- Job: holds a gate post upright on a concrete floor, beside the lane of a pallet cart.
- Post: steel channel 152.4 mm wide, 76.2 mm deep, 6.35 mm wall, its top 1,200 mm above the floor. Datum: middle of its back, at floor level; y runs from the back toward the open side.
- Load: the gate's lock, 770 mm up, can be pulled with 1,000 N, in the worst case along y.
- Floor anchors: M12 bonded studs, set before the post arrives. Their nuts must be reachable with a spanner all round the post.
- Dry, dusty hall.
- 24 a year.

The pull makes 1,000 N x 0.77 m = 770 N m at the floor, so the anchors need a wide stance. I put four on a 180 mm square, at x = ±90 and y = -60 and 120. Two share the tension: 770/0.18/2 = 2,140 N each.

The plate bends most along the post's back, 60 mm from the nearer anchors: 2 x 2,140 x 60 = 257,000 N mm. Across 240 mm of 9.53 mm plate that gives 71 MPa, comfortable for S235.

The foot is therefore a 240 mm square, laser-cut, with its centre 30 mm in front of the post's back and 10 mm corner radii. The back anchors stand 60 mm from the post and the front ones 44 mm, which leaves room for a spanner. The holes are 13.5 mm, so studs set to a template still enter. The post is welded on top, and tumbling breaks the cut edges.

The model, in CadQuery:

```python
"""Post foot."""

import cadquery as cq

PLATE_T = 9.53
CLEAR = {3: 3.4, 4: 4.5, 5: 5.5, 6: 6.6, 8: 9, 10: 11, 12: 13.5, 16: 17.5}
POST_FOOT, POST_FOOT_Y = (240, 240), 30
POST_ANCHORS = [(a * 90, POST_FOOT_Y + b * 90) for a in (-1, 1) for b in (-1, 1)]

foot = (
    cq.Workplane("XY")
    .center(0, POST_FOOT_Y)
    .rect(*POST_FOOT)
    .extrude(PLATE_T)
    .edges("|Z")
    .fillet(10)
)
holes = cq.Workplane("XY").pushPoints(POST_ANCHORS).circle(CLEAR[12] / 2).extrude(PLATE_T)

result = foot.cut(holes)
```
